A solid-state relay pulses the oven's 1,500 W heater. At 6.8 A and a drop of about 1.2 V it gives off 8 W, and it needs a heat sink of about 3 K/W. There is no fan in the electrical bay; air rises past the sink and leaves by louvres in the side cover.

Positions are from the centre of the relay, which stands upright. Its base is 45 mm wide and 58 mm high, with two M4 screws 23.8 mm above and below the centre. It is 23 mm thick.

Four standoffs with M4 threads hold the sink 19 mm off a warm partition. They stand 18 mm to either side and 50 mm above and below the centre. From their ends to the cover there are 55 mm. Keep within 60 mm to each side and 65 mm up and down.

One per oven, 1,000 a year.

Without a fan, the sink depends on surface and on free upward flow. An aluminium extrusion gives upright fins in one section, which is sawn to 120 mm, drilled and tapped.

Eight fins, 2 mm thick, stand 25 mm above a 5 mm base, 110 mm wide. Fins and base offer about 0.07 m². At some 5 W/m²K that makes 1 / (0.07 × 5) = 2.9 K/W, so 8 W warm it by about 23 K, still to be tested. The gaps between fins are 7 mm wide, 3.6 times as deep as wide, which is easy for a die.

The fins form two groups of four with 52 mm between them. There the 45 mm relay lies flat on the base, held by two tapped M4 holes. The standoff screws share this channel, above and below the relay, where a driver reaches them.

The fins end 30 mm from the sink's back, which leaves 25 mm of air in front of the cover.

The part in build123d (millimetres):

```python
"""Heat sink. The relay sits between upright fins that face the lower louvres; about 3 K/W.

Drawn lying on its back, with the relay's centre over the origin: y is up in the oven, and z points to the side cover.
"""

from build123d import *

M4_CLEAR = 4.5
SINK_W, SINK_H, SINK_L, SINK_BASE, FIN_T, FIN_PITCH, RELAY_PITCH = 110, 30, 120, 5, 2, 9, 47.6
SINK_HOLES = [(u, v) for u in (-18, 18) for v in (-50, 50)]


def about(middle, pitch, count=2):
    return [middle + pitch * (k - (count - 1) / 2) for k in range(count)]


def holes(places, d, depth=8):
    with Locations(places):
        Hole(d / 2, depth)


with BuildPart() as sink:
    with BuildSketch(Plane.XZ) as section:
        with Locations((0, SINK_BASE / 2)):
            Rectangle(SINK_W, SINK_BASE)
        with Locations([(u, SINK_H / 2) for u in about(0, SINK_W - FIN_T - 3 * FIN_PITCH)]), GridLocations(FIN_PITCH, 0, 4, 1):
            Rectangle(FIN_T, SINK_H)
        fillet(section.vertices(), 0.5)
    extrude(amount=SINK_L / 2, both=True)
    holes([(0, v) for v in about(0, RELAY_PITCH)], 4)  # standard relay base, two M4 at 47.6
    holes(SINK_HOLES, M4_CLEAR)

result = sink.part
```
